Two belt drives in a robot's wrist run at 1 to 1, so each robot needs four of these, 4,800 a year. The belt is HTD 5M, 9 mm wide, for 20 teeth. The shaft is 8 mm with a flat 3.5 mm from its axis. On the wrist's shafts the part bears against a ball bearing's inner ring, and may touch nothing beyond 11.5 mm diameter there. Counted from that ring, the belt lies from 7.2 to 16.2 mm and the wrist's shafts end at 16.8 mm, where a 36 mm disc is screwed on and must clamp the part. The motors' shafts end at 17 mm with the same disc, and have no ring to bear against. Peak torque is 0.66 N·m, at up to 5,600 rpm.

Low torque and high speed favour light metal, so I turn the pulley from 6061-T6 bar and profile its twenty grooves to the H5M form of ISO 13050. The rim is 30.7 mm across.

The length is 17 mm, 0.2 mm more than the wrist's shafts offer, so there the end disc presses on the pulley and not on the shaft. At the other end an 11 mm nose, 0.8 mm long, touches only the bearing's inner ring.

A 36 mm flange, 1.2 mm thick, guides the belt on the inside, and the screwed disc does so outside. The toothed length of 10.3 mm gives the 9 mm belt a little room. An M3 set screw in the 20 mm hub bears on the shaft's flat and carries the torque; on a motor's shaft it also holds the pulley in place. The bore is reamed to 8.02 mm, so the pulley slides on.

CAD program (build123d, mm):

```python
"""Pulley. Its axis is z, and the bearing's ring, from which the brief counts, lies at z = 50."""

import math
from collections import namedtuple
from functools import cache
from build123d import *

TOP = Plane.XY
FRONT = Plane.YZ
Thread = namedtuple("Thread", "pitch core clear head key")
M = {3: Thread(0.5, 2.5, 3.4, 5.5, 2.5), 4: Thread(0.7, 3.3, 4.5, 7, 3), 5: Thread(0.8, 4.2, 5.5, 8.5, 4),
     6: Thread(1, 5, 6.6, 10, 5), 8: Thread(1.25, 6.8, 9, 13, 6), 10: Thread(1.5, 8.5, 11, 16, 8),
     12: Thread(1.75, 10.2, 13.5, 18, 10), 16: Thread(2, 14, 18, 24, 14)}
LEAD_IN = 0.5


def side(plane, x=0, y=0, z=0):
    """The same side, with its origin at x, y, z."""
    return Plane((x, y, z), plane.x_dir, plane.z_dir)


def polar(radius, angle):
    return radius * math.cos(math.radians(angle)), radius * math.sin(math.radians(angle))


def outline(*corners):
    """A face through corners (u, v) or (u, v, corner radius)."""
    with BuildSketch(mode=Mode.PRIVATE) as sketch:
        with BuildLine():
            Polyline(*[c[:2] for c in corners], close=True)
        make_face()
        for u, v, radius in (c for c in corners if len(c) == 3):
            fillet(sketch.vertices().sort_by_distance((u, v, 0))[0], radius)
    face = sketch.face()
    return face if face.normal_at().Z > 0 else outline(*corners[::-1])


def oblong(u0, u1, v0, v1, radius):
    return outline((u0, v0, radius), (u1, v0, radius), (u1, v1, radius), (u0, v1, radius))


def centred(length, width, radius):
    return oblong(-length / 2, length / 2, -width / 2, width / 2, radius)


def stadium(u0, u1, radius):
    with BuildSketch(mode=Mode.PRIVATE) as sketch:
        SlotCenterPoint(((u0 + u1) / 2, 0), (u1, 0), 2 * radius)
    return sketch.face()


def prism(face, low, high, plane=TOP):
    return Solid.extrude(plane.offset(low) * face, plane.z_dir * (high - low))


def rod(d, low, high, plane=TOP, at=(0, 0)):
    return Solid.make_cylinder(d / 2, high - low, side(plane, *plane.from_local_coords((*at, low))))


def turned(profile, plane=TOP):
    """A profile of (radius, level) revolved about the plane's normal."""
    return Solid.revolve(plane.location * (Plane.XZ * outline(*profile)), 360, Axis(plane.origin, plane.z_dir))


def stepped(start, steps, inside=False):
    """The contour through steps (diameter, up to level), with a lead-in on every edge that stands out."""
    way, points = -1 if inside else 1, []
    for k, (d, end) in enumerate(steps):
        r = d / 2
        rises = [way * (d - steps[j][0]) / 2 if 0 <= j < len(steps) else 9 for j in (k - 1, k + 1)]
        first, last = (min(LEAD_IN, d / 25, (end - start) / 4) if d and rise > LEAD_IN else 0 for rise in rises)
        points += [(r - way * first, start), (r, start + first)] if first else [(r, start)]
        points += [(r, end - last), (r - way * last, end)] if last else [(r, end)]
        start = end
    return points


Round = namedtuple("Round", "start outside inside", defaults=[None])


def half_section(piece):
    """The sketch that a round piece is revolved from."""
    inside = stepped(piece.start, piece.inside or [(0, piece.outside[-1][1])], inside=True)
    return Plane.XZ * outline(*stepped(piece.start, piece.outside), *inside[::-1])


Cut = namedtuple("Cut", "kind name plane level at size depth")
RIM_WAY = 19.3  # what the cutter clears round a rim


def tapped(name, plane, level, at, m, depth):
    return Cut("tap", name, plane, level, at, m, depth)


def cutter(cut):
    """What one feature takes away, about its own mouth."""
    kind, size, depth = cut.kind, cut.size, cut.depth
    if kind == "face" and isinstance(size, tuple):
        return Solid.make_box(*size, depth, Plane((-size[0] / 2, -size[1] / 2, 0)))
    if kind == "recess":
        return prism(centred(*size), -depth, 0)
    if kind == "channel":
        return rod(size[0], -depth, 0).cut(rod(size[1], -depth, 0))
    if kind in ("rim", "back"):
        return rod(size + 2 * RIM_WAY, -depth, 0).cut(rod(size, -depth, 0))
    r = size / 2
    if kind in ("face", "spot"):
        return rod(size, 0, depth)
    if kind == "pocket":
        return rod(size, -depth, 0)
    if kind == "seat":
        return turned([(0, 0), (0, -depth), (r, -depth), (r, -LEAD_IN), (r + LEAD_IN, 0)])
    if kind == "tap":
        core, deep = M[size].core / 2, depth + 2 * M[size].pitch
        return turned([(0, 0), (0, -deep - 0.6 * core), (core, -deep), (core, -depth), (r, -depth), (r, 0)])
    return turned([(0, 0), (0, -depth - 0.6 * r), (r, -depth), (r, 0)])


def places(cut, above=0):
    """Each place of a feature, looking out of the piece."""
    return [cut.plane.location * Pos(u, v, cut.level + above) for u, v in cut.at]


def machine(*cuts):
    """Takes the features out of the part that is being built."""
    for cut in cuts:
        if cut.kind == "pocket" and len(cut.at) == 2:
            tools = [prism(stadium(cut.at[0][0], cut.at[1][0], cut.size / 2), cut.level - cut.depth, cut.level, cut.plane)]
        else:
            tool = cutter(cut)
            tools = [place * tool for place in places(cut)]
        add(tools, mode=Mode.SUBTRACT, clean=False)


PULLEY_TEETH = 20
GROOVE_DEPTH, GROOVE_ROOT, GROOVE_OFFSET, GROOVE_FLANK, GROOVE_TIP = 2.01, 1.27, 0.32, 6, 0.51
PULLEY_D, PULLEY_HUB, PULLEY_TEETH_FROM, PULLEY_END, PULLEY_SCREW_AT = 30.7, 20, 56.7, 67, 53.2
PULLEY = Round(50, [(11, 50.8), (PULLEY_HUB, 55.5), (36, PULLEY_TEETH_FROM), (PULLEY_D, PULLEY_END)], [(8.02, PULLEY_END)])
PULLEY_CUTS = [tapped("set screw", side(FRONT, z=PULLEY_SCREW_AT), PULLEY_HUB / 2, [(0, 0)], 3, 7.5)]


@cache
def groove_outline():
    """One groove on +x, with its rounded tips, closed outside the rim."""
    rim, slope = PULLEY_D / 2, math.tan(math.radians(GROOVE_FLANK))
    foot = GROOVE_OFFSET + GROOVE_ROOT * math.tan(math.radians(45 - GROOVE_FLANK / 2))
    tip = polar(rim + 0.02, math.degrees(math.asin((foot + GROOVE_DEPTH * slope) / rim)))
    half = [(rim - GROOVE_DEPTH, foot, GROOVE_ROOT), (*tip, GROOVE_TIP), polar(rim + 0.02, 8.8), polar(rim + 3, 8.8)]
    return outline(*half, *((u, -v, *radius) for u, v, *radius in half[::-1]))


@cache
def make_pulley():
    groove = groove_outline()
    with BuildPart() as pulley:
        revolve(half_section(PULLEY), Axis.Z)
        with BuildSketch(Plane.XY.offset(PULLEY_TEETH_FROM)):
            with PolarLocations(0, PULLEY_TEETH):
                add(groove)
        extrude(amount=PULLEY_END - PULLEY_TEETH_FROM, mode=Mode.SUBTRACT)
        machine(*PULLEY_CUTS)
    return pulley.part


result = make_pulley()
```
